At each end of a belt conveyor, two head plates need a tie between them, and the nip beside the spindle must be closed so that nothing is drawn in. Distances are from the spindle axis toward the frame, heights from the same axis.

- Head plates: inner faces 162 mm apart, screw holes at 21 mm, 3 mm up
- Spindle: 32 mm diameter
- Frame: its end comes as near as 25 mm
- Belt: its inside passes at +16 and -16 mm, with a central V-guide 5 mm wide and 3 mm high
- At the tail: two racks, 62 mm either side of centre and 5.75 mm below the axis, held by M3 screws; they must shift 0.5 mm before tightening
- At the drive end: two stops in the same places, centred by M4 screws

Each rack pushes with up to 280 N. One design serves both ends, indoors, at 4,000 a year.

The spindle's surface is at 16 mm and the frame at 25 mm, so an 8 mm bar closes the nip and leaves 1 mm to the turning spindle. It is 27 mm high, and its top lies 0.5 mm under the belt. The V-guide hangs 3 mm down and would strike it, so the top has a notch 3.5 mm deep; there is a shallower one below.

It is sawn from 6061-T6 flat bar and milled to 162 mm, so that the head plates seat on its ends, which are tapped M5.

The holes for racks and stops are 4.1 mm: that centres an M4 and lets an M3 float by 0.5 mm, so one part does for both ends. Counterbores 4.2 mm deep sink the screw heads, which would otherwise touch the spindle.

A rack pushes 19 mm inside the head plate: 280 N x 19 mm = 5.3 N m, about 26 MPa at the counterbores.

The part in OpenSCAD (millimetres):

```openscad
// Cross link. x runs along the bar from its middle; y = 0 is the bar's middle, 21 from the spindle's axis,
// with +y toward the frame; z is the height from the spindle's axis.

$fn = 96;

eps = 0.01;
SIDES = [-1, 1];
PITCH = 0.8;  // M5
GROOVE_H = 3.5;
FRAME_X = 81;
FRAME_WALL = 2.5;
UNDER_Z = -13;
SLOT_Z = 3;
LINK_T = 8;
LINK_Z = [-11.5, 15.5];
LINK_R = 0.5;
LINK_THREAD = 14;
// counterbored: it centres a drive stop's M4, and lets a rack's M3 float by 0.5
LINK_HOLE = 4.1;
LINK_BORE_D = 8;
LINK_BORE_H = 4.2;
// the V-guide passes under and over the link
NOTCH_W = 8;
NOTCH_DEPTHS = [2, GROOVE_H];
RACK_W = 9;
RACK_X = 62;
CHANNEL_H = RACK_W + 0.5;
CHANNEL_Z = UNDER_Z + FRAME_WALL + CHANNEL_H / 2;
RACK_SCREW_Z = CHANNEL_Z;


// A rectangle, centred, with rounded corners.
module rounded(w, h, r) {
    offset(r = r) offset(delta = -r) square([w, h], center = true);
}

// Blind tapped hole along +z, drilled three pitches deeper, with a drill's point.
module tapped(d, pitch, depth) {
    pilot_d = d - pitch;
    pilot_depth = depth + 3 * pitch;
    rotate_extrude()
        polygon([
            [0, -eps], [d / 2, -eps], [d / 2, depth],
            [pilot_d / 2, depth], [pilot_d / 2, pilot_depth],
            [0, pilot_depth + 0.3 * pilot_d]
        ]);
}

// A notch with 45 degree flanks across the link; s is the side of the face that it opens.
module notch(s, face, depth) {
    bottom = NOTCH_W / 2;
    top = NOTCH_W / 2 + depth + eps;
    rotate([90, 0, 0])
        linear_extrude(LINK_T + 2 * eps, center = true)
            polygon([
                [bottom, face - s * depth], [top, face + s * eps],
                [-top, face + s * eps], [-bottom, face - s * depth]
            ]);
}

// Counterbored through hole along +z.
module rack_hole() {
    translate([0, 0, -eps]) {
        cylinder(d = LINK_HOLE, h = LINK_T + 2 * eps);
        cylinder(d = LINK_BORE_D, h = LINK_BORE_H + eps);
    }
}


difference() {
    rotate([90, 0, 90])
        linear_extrude(2 * FRAME_X, center = true)
            translate([0, (LINK_Z[0] + LINK_Z[1]) / 2])
                rounded(LINK_T, LINK_Z[1] - LINK_Z[0], LINK_R);

    for (i = [0, 1])
        notch(SIDES[i], LINK_Z[i], NOTCH_DEPTHS[i]);

    for (s = SIDES) {
        translate([s * FRAME_X, 0, SLOT_Z])
            rotate([0, -s * 90, 0])
                tapped(5, PITCH, LINK_THREAD);

        translate([s * RACK_X, -LINK_T / 2, RACK_SCREW_Z])
            rotate([-90, 0, 0])
                rack_hole();
    }
}
```
